A ground wire has to be soldered to the inner end of a brass plug sleeve. The sleeve is too heavy to solder to quickly at that stage, so a small terminal is fixed to it beforehand.

Heights are from the sleeve's end face, which is 10 mm across.

- A round lip, 5.6 mm across and 1 mm high, stands in the middle of the face and should locate the terminal.
- An insulating cap, 9.6 mm across, sits on the lip from height 0.4 to 2.3. Its side has a notch 2.6 mm wide that starts 3.55 mm from the axis; the wire connection must come through there.
- A tube of 10.2 mm bore surrounds everything.
- The wire is 24 AWG, 1.1 mm over its insulation, and arrives along the axis.
- The terminal will be soldered to the face.
- 200,000 a year.

Tinned C260 brass strip, 0.3 mm thick, solders easily, bends without cracking and is cheap to stamp in a progressive die.

The base is a flat ring, 7.1 mm outside. Its 5.8 mm hole drops over the lip with 0.1 mm to spare all round, so the ring is centred while it is soldered. At 0.3 mm it lies 0.1 mm below the cap, which therefore rests on the lip and not on the terminal.

A tail 2.4 mm wide bends up through 90° with a 0.3 mm inside radius. It stands about 4 mm from the axis, inside the notch with 0.1 mm on each side and clear of the tube. It reaches 5.6 mm high, well past the cap, so the iron can get at it. Near its rounded end is a 1.1 mm eye for the stripped wire, with 0.65 mm of metal on either side.

The part in CadQuery (millimetres):

```python
"""Sleeve lug."""

import cadquery as cq

LIP_D = 5.6
LUG_T, LUG_R, LUG_L, LUG_W, EYE_D = 0.3, 0.3, 5, 2.4, 1.1
SLEEVE_LUG = (7.1, LIP_D + 0.2)


def lug(ring_d, hole_d):
    """A ring with an upright solder tail."""
    foot = ring_d / 2
    bend = LUG_R + LUG_T
    top = bend + LUG_L

    part = (
        cq.Workplane("YZ")
        .moveTo(0, 0)
        .lineTo(foot, 0)
        .tangentArcPoint((foot + bend, bend), relative=False)
        .lineTo(foot + bend, top)
        .lineTo(foot + LUG_R, top)
        .lineTo(foot + LUG_R, bend)
        .tangentArcPoint((foot, LUG_T), relative=False)
        .lineTo(0, LUG_T)
        .close()
        .extrude(LUG_W / 2, both=True)
        .edges("|Y and >Z")
        .fillet(LUG_W / 3)
    )
    ring = cq.Workplane("XY").circle(ring_d / 2).extrude(LUG_T)
    hole = cq.Workplane("XY").circle(hole_d / 2).extrude(LUG_T)
    eye = (
        cq.Workplane("XZ", origin=(0, foot + LUG_R + LUG_T / 2, top - LUG_W / 2))
        .circle(EYE_D / 2)
        .extrude(LUG_T, both=True)
    )
    return part.union(ring).cut(hole).cut(eye)


result = lug(*SLEEVE_LUG)
```
